The spinning top of an outer-rotor motor joins magnet ring, shaft and propeller, at up to 3,800 rpm, 5.5 N m and 150 N of upward pull. Heights count from the arm's axis: the magnet ring, 88 mm outside and 85 mm inside, ends at 38.5; the upper bearing's inner ring, 15.8 mm outside, has its top at 33.5, level with the fixed bearing housing round it. The windings reach 35.8 between radii 27 and 39. A 12.04 mm shaft is pressed in from above, its 16 mm head resting at 41, where the propeller hub also sits, held by four M3 screws on a 23 mm circle. The windings need cooling air, rain and dust get in, and 2,400 caps are wanted a year.

Everything here must run true to the shaft, so I turn the cap from 6061-T6. The magnet ring's spigot, the shaft bore and the bearing nose are cut in one chucking.

The spigot is 84.94 mm across for bonding into the 85 mm ring. The bore is 12.00 mm, a press fit on the shaft. Upward pull goes into the shaft's head, so it does not depend on the press, and torque passes from the ring through the cap to the hub screws.

The web is 4.5 mm thick. Its underside at 36.5 clears the windings by 0.7 mm. Round the shaft the cap is 7 mm thick, which gives the four M3 threads their depth and stays 0.5 mm above the bearing housing. Only a 15.4 mm nose goes lower, and it touches just the bearing's inner ring.

Six 10 mm holes at 28 mm radius lie partly over the windings and let air through.

The model, in FreeCAD:

```python
"""Bell cap."""

import math
import FreeCAD as App
import Part
from FreeCAD import Vector

BEARING_BORE = 12
STATOR_H = 18
STATOR_Z = 15.5
STATOR_TOP = STATOR_Z + STATOR_H
BELL_D = 88
BELL_TOP = 41
YOKE_BORE = 85
CAP_RIM, CAP_UNDER, CAP_HUB_D, CAP_HUB_Z, CAP_NOSE_D = 38.5, 36.5, 30, 34, 15.4
VENTS, VENT_D, VENT_R = 6, 10, 28
HUB_PCD = 23


def polar(r, angle):
    return r * math.cos(math.radians(angle)), r * math.sin(math.radians(angle))


def outline(points):
    """A closed face through the points: the half section of a turned piece."""
    corners = [Vector(x, 0, z) for x, z in points]
    return Part.Face(Part.makePolygon(corners + corners[:1]))


def drill(diameter, x, y):
    return Part.makeCylinder(diameter / 2, BELL_TOP - STATOR_TOP + 2, Vector(x, y, STATOR_TOP - 1))


HUB_HOLES = [polar(HUB_PCD / 2, 45 + k * 90) for k in range(4)]
VENT_HOLES = [polar(VENT_R, 30 + k * 360 / VENTS) for k in range(VENTS)]

r, spigot, hole = BELL_D / 2, YOKE_BORE / 2 - 0.03, BEARING_BORE / 2
cap = outline([(hole, STATOR_TOP), (CAP_NOSE_D / 2, STATOR_TOP), (CAP_NOSE_D / 2, CAP_HUB_Z), (CAP_HUB_D / 2, CAP_HUB_Z), (CAP_HUB_D / 2, CAP_UNDER), (spigot - 0.3, CAP_UNDER), (spigot, CAP_UNDER + 0.3),
               (spigot, CAP_RIM), (r, CAP_RIM), (r, BELL_TOP - 1.5), (r - 1.5, BELL_TOP), (hole + 0.5, BELL_TOP), (hole, BELL_TOP - 0.5)]).revolve(Vector(0, 0, 0), Vector(0, 0, 1), 360)
cap = cap.cut([drill(VENT_D, x, y) for x, y in VENT_HOLES])
cap = cap.cut([drill(3, x, y) for x, y in HUB_HOLES])

result = cap
Part.show(result)
```
